The cover is the part of our plug-in surge cartridge that people see and pull. It forms the 45 mm DIN nose of an 18 mm module. Heights count from the base's pocket floor, lengths from the middle.

It goes down over a carrier 69 mm high, 39.7 long at the foot and 38.5 at the top, 15.6 wide up to height 5.4 and 14.2 above. Barbs on the carrier's ends are 8.6 mm wide, at heights 7.95 to 10.6, and reach y ±20.5. A live plate stands 7.2 mm off centre up to height 67.7.

A green flag rests at y -19.1 to -15, height 70.1. On tripping it swings to y -1.4 and rises to 73.3. It must show from the front only before that.

The base guides the cartridge with tongues at y ±21.2, 13.1 mm wide with 30° flanks, up to height 33.2.

It takes an 80 N push on the front and a 100 N pull, at -40 to 70 °C. 50,000 a year, with four side actions at most in the tool.

I make the cover as one deep cap, open below, so no seam crosses the front or sides. It's flame-retardant PA6, moulded over a long core.

Width is tight. Outside it's 17.9 mm, without draft, and the core needs 0.5° a side. So the long walls grow from 0.95 mm at the rim to about 1.6 at the top, and still clear the live plate.

Each narrow end has a recess 1.5 mm deep, which runs on the base's tongue and gives fingers a hold above it. In its floor a 9 x 3 mm window catches the carrier's barb. A 100 N pull puts 100 / (2 × 8.6 × 0.5) = 12 MPa on the barbs. Two slides form these ends and two the flat sides, which makes four.

Two ribs under the roof carry the 80 N push to the carrier's top. They stand at y 3 and 12, beyond the flag's swing. The flag shows through an 8.4 x 3 mm opening with a sill along its outer edge. A matching opening at the other end is blind.

The model, in build123d:

```python
"""Cartridge cover. Z counts from the base's underside, 17.3 below the pocket floor."""

from math import cos, radians, tan
from build123d import *

DRAFT = 0.5
SLOPE = tan(radians(DRAFT))
PLAY = 0.2  # between moulded pieces
SIDES = (-1, 1)
HALF_W = 9
WALL = 1
RAIL_Z = 6.5
SHOULDER_Z = RAIL_Z + 44
POCKET_Z = 17.3
POCKET_R = 2.5
FLANK = 30
COVER_X, COVER_Y, COVER_Z = 8.95, 22.5, POCKET_Z  # DIN 43880 nose, 45
CROWN_Z, CROWN_FALL, CROWN_R, CROWN_WALL, RIM_R = 92.6, 1.6, 4.2, 1.5, 0.7
GRIP_X, GRIP_Z, GRIP_Y = 7.1, 89.3, 21
ROOM_X, ROOM_Y = 8, 20
EYE_X, EYE_Y, EYE_W, EYE_FLOOR, SILL_Y = 4.2, 17.9, 3, 89.9, 18.6
CATCH_X = 4.5
CATCH_Z = (25, 28)
ROOF_RIBS = (3, 12)
CARRIER_Z = 86.3
PLANES = {"x": Plane.YZ, "y": Plane.XZ, "z": Plane.XY}


def rect(u, v, r=0):
    """A rectangle's corners; u and v are (from, to), or one number for both sides of the middle."""
    (u0, u1), (v0, v1) = (sorted(s) if isinstance(s, tuple) else (-s, s) for s in (u, v))
    return [(u0, v0, r), (u1, v0, r), (u1, v1, r), (u0, v1, r)]


def about(middle, half):
    return (middle - half, middle + half)


def on(side, span):
    return (side * span[0], side * span[1])


def pad(axis, start, end, outline, taper=DRAFT, mode=Mode.ADD):
    """Sketches corners (u, v, radius) across an axis and extrudes them from start to end, narrowing by the draft."""
    way = Vector(*(float(axis == a) for a in "xyz"))
    area = sum(a[0] * b[1] - a[1] * b[0] for a, b in zip(outline, outline[1:] + outline[:1]))
    with BuildSketch(Plane(way * start, PLANES[axis].x_dir, PLANES[axis].z_dir)) as sketch:
        Polygon(*[p[:2] for p in outline[::1 if area > 0 else -1]], align=None)  # anticlockwise, also when mirrored
        for u, v, r in (p for p in outline if p[2:] and p[2]):
            fillet(sketch.vertices().sort_by_distance((u, v, 0))[0], r)
    return extrude(sketch.sketch, amount=abs(end - start), dir=way * (end - start), taper=taper, mode=mode)


def crown(inset):
    """The cartridge's side outline, with its arched top."""
    with BuildSketch(Plane.YZ) as side:
        with BuildLine():
            ThreePointArc((-COVER_Y, CROWN_Z - CROWN_FALL - inset), (0, CROWN_Z - inset), (COVER_Y, CROWN_Z - CROWN_FALL - inset))
            Polyline((COVER_Y, CROWN_Z - CROWN_FALL - inset), (COVER_Y, COVER_Z), (-COVER_Y, COVER_Z), (-COVER_Y, CROWN_Z - CROWN_FALL - inset))
        make_face()
    return side.sketch


def cover_room():
    """The inside of the cover"""
    with BuildPart() as room:
        pad("z", COVER_Z, CROWN_Z, rect(ROOM_X, ROOM_Y))
        extrude(crown(CROWN_WALL), amount=COVER_X, both=True, mode=Mode.INTERSECT)
        fillet(room.edges().group_by(Axis.Z)[-1], CROWN_R - CROWN_WALL)
    return room.part


def grip(side):
    """The recess in a narrow face, with the window for the carrier's barb. Beside the base's tongues it widens downward with their draft."""
    half = [(GRIP_X + SHOULDER_Z * SLOPE / cos(radians(FLANK)), 0, 0), (GRIP_X, SHOULDER_Z, 0), (GRIP_X, GRIP_Z, 2.6)]
    with BuildPart() as recess:
        pad("y", side * COVER_Y, side * GRIP_Y, half + [(-x, z, r) for x, z, r in half[::-1]], FLANK)
        pad("y", side * GRIP_Y, side * (ROOM_Y - 0.2), rect(CATCH_X, CATCH_Z), 0)
    return recess.part


def eye(side):
    """An opening in the crown."""
    with BuildPart() as opening:
        pad("z", CROWN_Z, EYE_FLOOR, rect(EYE_X, about(side * EYE_Y, EYE_W / 2), 1.3))
    return opening.part


with BuildPart() as cover:
    extrude(crown(0), amount=COVER_X, both=True)
    fillet(cover.edges().filter_by(GeomType.CIRCLE), CROWN_R)
    fillet(cover.edges().filter_by(lambda e: abs(e.center().Y) > COVER_Y - 0.01 and e.center().Z > COVER_Z + 1), RIM_R)
    pad("x", -HALF_W, HALF_W, rect(COVER_Y + 0.05, (COVER_Z, CROWN_Z + 5), POCKET_R + PLAY), 0, Mode.INTERSECT)
    add(cover_room(), mode=Mode.SUBTRACT)
    for side in SIDES:
        add(grip(side), mode=Mode.SUBTRACT)
    for y in ROOF_RIBS:  # they bear on the carrier
        pad("z", CROWN_Z - WALL, CARRIER_Z, rect(EYE_X, about(y, WALL / 2)))
    for side, y in zip(SIDES, (SILL_Y, EYE_Y - EYE_W / 2 - WALL)):  # a sill frames the flag in the near opening; the far one is blind
        pad("z", CROWN_Z - CROWN_FALL - 0.2, EYE_FLOOR - WALL, rect(EYE_X + WALL, on(side, (y, ROOM_Y)), 0.5))
        add(eye(side), mode=Mode.SUBTRACT)

result = cover.part
```
